This is the body of a robotic mower's drive wheel. Measure z outward along the axle from the middle of the 41 mm width.

A steel driver is moulded into the hub: a hexagon, 16 across flats, from z −18 to −1.8, then an 11.5 mm sleeve to z 4. It brings up to 7 N m. Across its inner end, from corner to corner, runs a slot for the shaft's pin, 3.1 wide and 4 deep, which must stay free of plastic.

A soft tread is moulded over the rim afterwards; it needs a radius of 88.6 in the middle and 88.3 at the edges.

A cover fits into the outer side, in a bore of 85 radius. Its five hooks, 15.6 wide and 72° apart, the first 36° from a corner of the hexagon, reach inward past z −1.8. Their barbs catch there out to radius 85.6. Between the hooks the cover's edge, from radius 82.2 to 84.6, needs a seat at z 12.

Knocks reach 130 N at the tread. It runs in wet grass and sun. We need 80,000 a year.

The wheel is moulded in PP-GF30 round the driver: stiff, cheap and indifferent to water. The torque presses the hexagon's flats into the plastic with about 11 MPa at 7 N m, and the hub keeps about 2.5 mm of plastic outside the corners.

A 3.6 mm web in the middle plane joins hub and rim. Ten radial ribs and two rings stiffen it on the inner side, where the cover doesn't need the room and nobody sees them.

Five windows through the web, each 11° long, let the cover's hooks pass. On the outside the rim's bore is 85 in radius, but behind the web it opens to 86.1. That leaves a ledge of about 1 mm for the barbs, formed by the two mould halves without a slide. Five short ribs on the outer side, midway between the windows, carry the cover's edge at z 12.

The rim is highest in its middle and falls 0.3 mm to both edges.

CAD program (CadQuery, mm):

```python
"""Wheel."""

import math
import cadquery as cq

DRIVE_PIN_X = 131
WHEEL_X = 146.5
WHEEL_W = 41
WHEEL_RIM_R = 88.6
WHEEL_BORE_R = 85
WHEEL_WEB = 1.8
SPOKES = 5
HUB_FACE = 4
WHEEL_DRIVER = (16, 11.5, DRIVE_PIN_X - WHEEL_X - 2.5)  # across flats, sleeve, inner face


def slope(degrees):
    return math.tan(math.radians(degrees))


def rib(a, b, z0, z1, thick=2, draft=0.5):
    """A rib along X from a to b, rooted at z0."""
    narrow = 2 * abs(z1 - z0) * slope(draft)
    return (
        cq.Workplane("XY", origin=((a + b) / 2, 0, z0))
        .rect(b - a, thick)
        .workplane(offset=z1 - z0)
        .rect(b - a - narrow, thick - narrow)
        .loft(ruled=True)
    )


def turned(profile, angle=360):
    """A profile of radius and height, revolved."""
    return cq.Workplane("XZ").polyline(profile).close().revolve(angle, (0, 0, 0), (0, 1, 0))


def circled(solid, count, start=0):
    return solid.newObject([
        solid.val().rotate(cq.Vector(0, 0, 0), cq.Vector(0, 0, 1), start + 360 * k / count)
        for k in range(count)
    ])


half, web, (flats, sleeve, face) = WHEEL_W / 2, WHEEL_WEB, WHEEL_DRIVER
body = turned([
    (0, HUB_FACE), (8.6, HUB_FACE), (8.7, web), (WHEEL_BORE_R, web), (WHEEL_BORE_R + 0.3, half),
    (WHEEL_RIM_R - 0.3, half), (WHEEL_RIM_R, 0), (WHEEL_RIM_R - 0.3, -half),
    (WHEEL_BORE_R + 1.4, -half), (WHEEL_BORE_R + 1.1, -web), (12, -web), (11.7, face), (0, face),
])
body = body.union(circled(rib(6, WHEEL_BORE_R + 2, -1, -13, 2.6), 2 * SPOKES, 18))
body = body.union(circled(rib(76, WHEEL_BORE_R + 1, 1, 12, 2.4), SPOKES))
for r in (32, 58):
    body = body.union(turned([(r - 1.3, -1), (r + 1.3, -1), (r + 1.2, -12), (r - 1.2, -12)]))

body = body.cut(cq.Workplane("XY", origin=(0, 0, -web)).circle(sleeve / 2).extrude(HUB_FACE + web))
body = body.cut(cq.Workplane("XY", origin=(0, 0, face)).polygon(6, 2 * flats / math.sqrt(3)).extrude(-web - face))

inner = WHEEL_BORE_R - 4.8
window = turned([
    (inner, -2), (WHEEL_BORE_R - 0.03, -2), (WHEEL_BORE_R, web),
    (WHEEL_BORE_R - 0.5, web + 0.5), (inner - 0.2, web + 0.5),
], 11)
body = body.cut(circled(window, SPOKES, 180 / SPOKES - 5.5))

result = body
```
